At the tip of a drone's arm this part carries a motor, 31 mm across at its base, that lifts with 15 N and turns with 0.32 N m; measured from the motor's axis, with x pointing outwards, its M3 threads, 5 mm deep, lie on two crossed diameters of 25 and 19 mm at 45 and 135 degrees, and a 7 mm clip stands out below its base. The 16 mm wide arm lies underneath and ends at x = -33, with an M3 bolt at x = -49. A box for the speed controller hangs below on M2 screws at x = -40 and 14.5, y = ±10.1, and on side panels 1.5 mm thick at y = ±13.4, with 8 mm tabs at x = -30 and 3. Yearly need: 1,600, for dry outdoor use.

Everything here meets a flat face, so the part is laser-cut from 1.5 mm 7075-T6 sheet. Thin sheet also leaves a 6 mm motor screw 4.5 mm of thread.

If the plate had to carry the motor alone, the lift would part it from the arm's end and bend it at the arm bolt, with 15 x 49 = 735 N mm. Less the bolt's hole it is 24 mm wide there, which gives 82 MPa; the sheet yields at over 450 MPa. The box below stiffens it further.

It is 32 mm wide, enough for the motor's base and the panel slots, and narrows to the arm's 16 mm at the root. It runs from x = -56, behind the arm bolt, to x = 18. A 10 mm hole clears the shaft's clip. Slots have 0.2 mm of play for the tabs; screw holes are 3.2 mm for M3 and 2.2 mm for M2.

CAD program (OpenSCAD, mm):

```openscad
// Motor plate.

$fn = 96;

THIN = 1.5;
TAB_PLAY = 0.2;
M3_CLEAR = 3.2;
M2_CLEAR = 2.2;
ARM = 16;
BOX_ROOT = -56;
BOX_SHOULDER = -46;
BOX_TIP = 18;
BOX_HALF = 16;
BOX_CORNER = 2;
BOX_BOLT = -49;
BOX_SPACER_XS = [-40, 14.5];
BOX_SPACER_Y = 10.1;
PANEL_Y = 13.4;
PANEL_TAB_XS = [-30, 3];
PANEL_TAB = 8;
CLIP_RELIEF = 10;
MOTOR_HOLES = [for (h = [[25, 45], [19, 135]], s = [1, -1]) s * h[0] / 2 * [cos(h[1]), sin(h[1])]];  // 19 x 25 M3 motor face

BOX_SPACERS = [for (x = BOX_SPACER_XS, s = [1, -1]) [x, s * BOX_SPACER_Y]];

// A polygon with its outer corners rounded.
module outline(corners, radius) {
    offset(r = radius)
        offset(delta = -radius)
            polygon(corners);
}

// What the motor plate and the box floor have in common.
module box_plate() {
    half = [[BOX_ROOT, -ARM / 2], [BOX_SHOULDER, -BOX_HALF], [BOX_TIP, -BOX_HALF]];
    difference() {
        outline(concat(half, [for (i = [2:-1:0]) [half[i][0], -half[i][1]]]), BOX_CORNER);
        for (x = PANEL_TAB_XS, s = [1, -1])
            translate([x, s * PANEL_Y])
                square([PANEL_TAB + TAB_PLAY, THIN + TAB_PLAY], center = true);
        for (p = BOX_SPACERS)
            translate(p)
                circle(d = M2_CLEAR);
        translate([BOX_BOLT, 0])
            circle(d = M3_CLEAR);
    }
}

module plate() {
    linear_extrude(THIN)
        difference() {
            box_plate();
            circle(d = CLIP_RELIEF);
            for (p = MOTOR_HOLES)
                translate(p)
                    circle(d = M3_CLEAR);
        }
}

plate();
```
